This is the left-hand column of the bridge on a benchtop dispensing robot. We need 300 a year.

Measure from the bench and from the column's front edge, y = 0. The base frame's vertical side face has M6 threads at y = 19 and 91, heights 28 and 86, and 6 mm dowels standing out 6 mm at the same y, height 57. The end of a 120 mm high beam, centred at height 402, meets the same inner face. It has M6 threads at y = 19 and 55, heights 349 and 455, and 6 mm dowels at y = 39.5, heights 351 and 453.

Five cables of up to 5 mm, with their plugs, leave the frame at y = 73, height 60, and must reach the back of the beam at y = 73, height 359, out of sight. The head's acceleration puts 15 N sideways on each column at the beam. Keep the sway under 0.01 mm. Nothing may come lower than 10 mm above the bench, and there are 40 mm of room outwards.

A hollow 6063 extrusion gives the cables a duct and saves weight where it hardly costs stiffness. The section is 22 x 110 mm with four voids behind 3.5 mm walls. They remove about a third of the metal but only 16% of the sideways stiffness. Two grooves, 3 mm wide and 1.5 mm deep, run down the inner face over the wide voids and leave 2 mm of wall there.

Between the screws, 263 mm apart, 15 N bends the column by F·L³/(12·E·I), with I = 81,000 mm⁴, grooves included: about 0.004 mm.

Three solid webs, 15 to 15.5 mm wide, lie where the M6 screws pass, so tightening doesn't crush the hollow. The heads sink into counterbores 8 mm deep outside.

Length is 452 mm, from 15 mm above the bench to 5 mm above the beam. Two windows of 20 x 26 mm in the inner wall open into the 21 mm void at y = 73, one at each cable height. All four dowel holes are reamed in one set-up, so the column itself sets the beam's height over the frame. It is anodised.

The part in CadQuery (millimetres):

```python
"""Left upright. Origin at the foot of its inner front edge: z = 0 lies 15 mm above the bench, and -x points outwards."""

import math
import cadquery as cq

CLEARANCE = {3: 3.4, 4: 4.5, 5: 5.5, 6: 6.6}
COUNTERBORE = {3: 6.5, 4: 8, 6: 11}
DOWEL_L, DOWEL_DEPTH, DOWEL_FIT = {4: 10, 6: 16}, {4: 6, 6: 10}, 0.02
DRILL_POINT = 140
LEAD_IN = 0.4
FOOT_HEIGHT = 15
HARNESS_Y = 73
HARNESS_LOW = 60
HARNESS_HIGH = 359
UPRIGHT_T, UPRIGHT_W, UPRIGHT_L = 22, 110, 452
GROOVE_Y, GROOVE_W, GROOVE_DEPTH = (32, 78), 3, 1.5
VOIDS, VOID_WALL = [(4, 11), (26.5, 47.5), (62.5, 83.5), (99, 106)], 3.5
FOOT_SCREW_Y, FOOT_SCREW_Z, TOP_SCREW_Y, TOP_SCREW_V = (19, 91), (28, 86), (19, 55), 53
UPRIGHT_SINK = 8
FOOT_DOWEL_Z, TOP_DOWEL_Y, TOP_DOWEL_V = 57, 39.5, 51
CABLE_WINDOW, WINDOW_DEPTH = (20, 26), 5
BEAM_Z = 402


def both(size, middle=0):
    return (middle - size, middle + size)


def located(d, through=0):
    """Holes that slip over dowels: blind, or through this thickness."""
    r = (d + DOWEL_FIT) / 2
    depth = through or DOWEL_L[d] - DOWEL_DEPTH[d] + 1
    side = [(0, 0), (0, r + LEAD_IN), (-LEAD_IN, r), (-depth, r)]
    if through:
        side.append((-depth, 0))
    else:
        # the drilled hole that the reamer follows
        pilot_r, pilot_depth = round(2 * r - 0.2, 1) / 2, depth + 0.5
        tip = pilot_r / math.tan(math.radians(DRILL_POINT / 2))
        side += [(-depth, pilot_r), (-pilot_depth, pilot_r), (-pilot_depth - tip, 0)]
    return cq.Workplane("XY").polyline(side).close().revolve(360, (0, 0), (1, 0))


# grooved section
upright = (
    cq.Workplane("XY")
    .box(UPRIGHT_T, UPRIGHT_W, UPRIGHT_L, centered=False)
    .translate((-UPRIGHT_T, 0, 0))
    .edges("|Z")
    .fillet(1.5)
)
grooves = (
    cq.Workplane("XY")
    .pushPoints([(0, y) for y in GROOVE_Y])
    .rect(2 * GROOVE_DEPTH, GROOVE_W)
    .extrude(UPRIGHT_L)
)
groove_zone = cq.selectors.BoxSelector(
    (-GROOVE_DEPTH - 0.5, GROOVE_Y[0] - GROOVE_W, 0),
    (0.5, GROOVE_Y[1] + GROOVE_W, UPRIGHT_L),
)
upright = upright.cut(grooves).edges("|Z").edges(groove_zone).fillet(0.4)

# voids
for y0, y1 in VOIDS:
    void = (
        cq.Workplane("XY")
        .center(-UPRIGHT_T / 2, (y0 + y1) / 2)
        .rect(UPRIGHT_T - 2 * VOID_WALL, y1 - y0)
        .extrude(UPRIGHT_L)
        .edges("|Z")
        .fillet(1.5)
    )
    upright = upright.cut(void)

# frame and beam screws, as (z, y) on the outer face
screws = [(z - FOOT_HEIGHT, y) for y in FOOT_SCREW_Y for z in FOOT_SCREW_Z]
screws += [(z - FOOT_HEIGHT, y) for y in TOP_SCREW_Y for z in both(TOP_SCREW_V, BEAM_Z)]
upright = (
    upright.copyWorkplane(cq.Workplane("ZY", origin=(-UPRIGHT_T, 0, 0)))
    .pushPoints(screws)
    .cboreHole(CLEARANCE[6], COUNTERBORE[6], UPRIGHT_SINK)
)

# the frame's dowels
for y in FOOT_SCREW_Y:
    upright = upright.cut(located(6).translate((0, y, FOOT_DOWEL_Z - FOOT_HEIGHT)))

# the beam's dowels
for z in both(TOP_DOWEL_V, BEAM_Z - FOOT_HEIGHT):
    upright = upright.cut(located(6, VOID_WALL).translate((0, TOP_DOWEL_Y, z)))

# cable windows
windows = (
    cq.Workplane("YZ")
    .pushPoints([(HARNESS_Y, z - FOOT_HEIGHT) for z in (HARNESS_LOW, HARNESS_HIGH)])
    .rect(*CABLE_WINDOW)
    .extrude(-WINDOW_DEPTH)
    .edges("|X")
    .fillet(5)
)

result = upright.cut(windows)
```
